- Joins a motor flange to the pulley housing of a linear axis, round a shaft coupling; 1,500 a year.
- Datum: the housing's drive face, and the pulley axis.
- Drive face: recess 48 H7, 4 deep, but 51 wide over its first 1 and 49.2 over its last 1.3; four M5 threads at 48 x 35. Long screws come through from the flange.
- Motor flange: bored 50 H7. The motor's shaft reaches 16 behind its back face and must fill the coupling's hub, which lies 17.5 to 28.5 out.
- Coupling: 30 in diameter. Its clamp screw lies across the axis, 23 out and 10.5 above it, and needs a 2.5 key from the outer end. A push-in plug for a 10 hole, 6 long, then shuts the way in.
- Torque: 5.4 N m.
- The machine base is 36 below the axis.
- The pulley housing is cut from a stocked profile, 68 x 64.

The motor's shaft sets the length. To reach the hub's inner end at 17.5 it needs the flange's back no further out than 33.5, so the body is 33 long.

I slice it from the pulley housing's own 6063-T6 profile. That needs no new die, the outlines match, and it reaches no lower than the base. A spigot is milled on each face to keep the shafts in line: 47.96 x 3.5 into the recess, where 1.7 of its length is guided, and 49.96 x 2 into the flange, each with 0.04 of play. The 44 bore leaves 7 round the coupling and 2 of wall in the smaller spigot.

Four 5.5 holes pass the long screws, so one set holds housing and flange.

A 10 hole in the outer end leads to the clamp screw. It breaks 0.75 into the screw hole beside it; the coupling fixes its place and the plug its size, and a 2.5 key still has ample room.

The part in FreeCAD (millimetres):

```python
"""Coupling housing. z runs from the drive face toward the motor."""

import math

import FreeCAD as App
import Part
from FreeCAD import Vector

CLEAR = {3: 3.4, 4: 4.5, 5: 5.5}
CBORE = {3: 6, 4: 8, 5: 10}
LEAD_IN = 0.5
BELT_Y = -14.5
AXIS_Z = 36
SHAFT_FRONT = 21  # from the belt's middle
HOUSING_IN, HOUSING_OUT = 37, 31  # from the pulley's axis
HOUSING_W, HOUSING_H, HOUSING_END_H = 84, 64, 57.5
HOUSING_FLAT = 26  # of the top, before it falls away
HOUSING_R = 1
PILOT_D = 48
DRIVE_HOLES = (48, 35)
KIT_L, KIT_BORE = 33, 44  # takes a motor shaft of 14 x 30
KIT_SPIGOT, FLANGE_SPIGOT, SPIGOT_PLAY = 3.5, 2, 0.04
ACCESS_D = CBORE[5]  # for the key to the coupling's clamp screw
MOTOR_PILOT = 50
HUB_L = 11
HUB_GAP = 13
HUB_SCREW_R = 10.5
HUB_SCREW_AT = 1.5 * HUB_L + HUB_GAP
COUPLING_Y = BELT_Y - SHAFT_FRONT
ACCESS_Z = HUB_SCREW_AT - COUPLING_Y - HOUSING_W / 2
UP = Vector(0, 0, 1)
RIGHT = Vector(1, 0, 0)


def housing_section():
    """Outline of the housings' extrusion: the pulley's axis at x = 0, the beam toward +x."""
    crest = Vector(HOUSING_IN - HOUSING_FLAT, HOUSING_H, 0)
    end = Vector(-HOUSING_OUT, HOUSING_END_H, 0)
    # the arc leaves the flat top tangentially
    run, drop = crest.x - end.x, crest.y - end.y
    radius = (run**2 + drop**2) / (2 * drop)
    half = math.atan2(drop, run)
    middle = crest + Vector(-radius * math.sin(half), -radius * (1 - math.cos(half)), 0)
    straight = Part.makePolygon([end, Vector(-HOUSING_OUT, 0, 0), Vector(HOUSING_IN, 0, 0), Vector(HOUSING_IN, HOUSING_H, 0), crest])
    arc = Part.Arc(crest, middle, end).toShape()
    return Part.Face(Part.Wire(straight.Edges + [arc]))


kit = housing_section().extrude(UP * KIT_L)
# the four outer corners, not the crest
corners = [e for e in kit.Edges if e.BoundBox.ZLength > KIT_L / 2 and abs(e.CenterOfMass.x) > HOUSING_OUT - 0.01]
kit = kit.makeFillet(HOUSING_R, corners)
kit = kit.mirror(Vector(0, 0, 0), RIGHT)
kit.translate(Vector(0, -AXIS_Z, 0))

kit = kit.multiFuse([
    Part.makeCylinder((PILOT_D - SPIGOT_PLAY) / 2, KIT_SPIGOT, Vector(0, 0, -KIT_SPIGOT)),
    Part.makeCylinder((MOTOR_PILOT - SPIGOT_PLAY) / 2, FLANGE_SPIGOT, Vector(0, 0, KIT_L)),
]).removeSplitter()
rims = [e for e in kit.Edges if e.CenterOfMass.z < -KIT_SPIGOT + 0.01 or e.CenterOfMass.z > KIT_L + FLANGE_SPIGOT - 0.01]
kit = kit.makeChamfer(LEAD_IN, rims)

through = KIT_SPIGOT + KIT_L + FLANGE_SPIGOT
holes = [Part.makeCylinder(KIT_BORE / 2, through, Vector(0, 0, -KIT_SPIGOT))]
for x in (-DRIVE_HOLES[0] / 2, DRIVE_HOLES[0] / 2):
    for y in (-DRIVE_HOLES[1] / 2, DRIVE_HOLES[1] / 2):
        holes.append(Part.makeCylinder(CLEAR[5] / 2, through, Vector(x, y, -KIT_SPIGOT)))
holes.append(Part.makeCylinder(ACCESS_D / 2, HOUSING_OUT, Vector(0, HUB_SCREW_R, ACCESS_Z), RIGHT))
for hole in holes:
    kit = kit.cut(hole)

result = kit.removeSplitter()
Part.show(result)
```
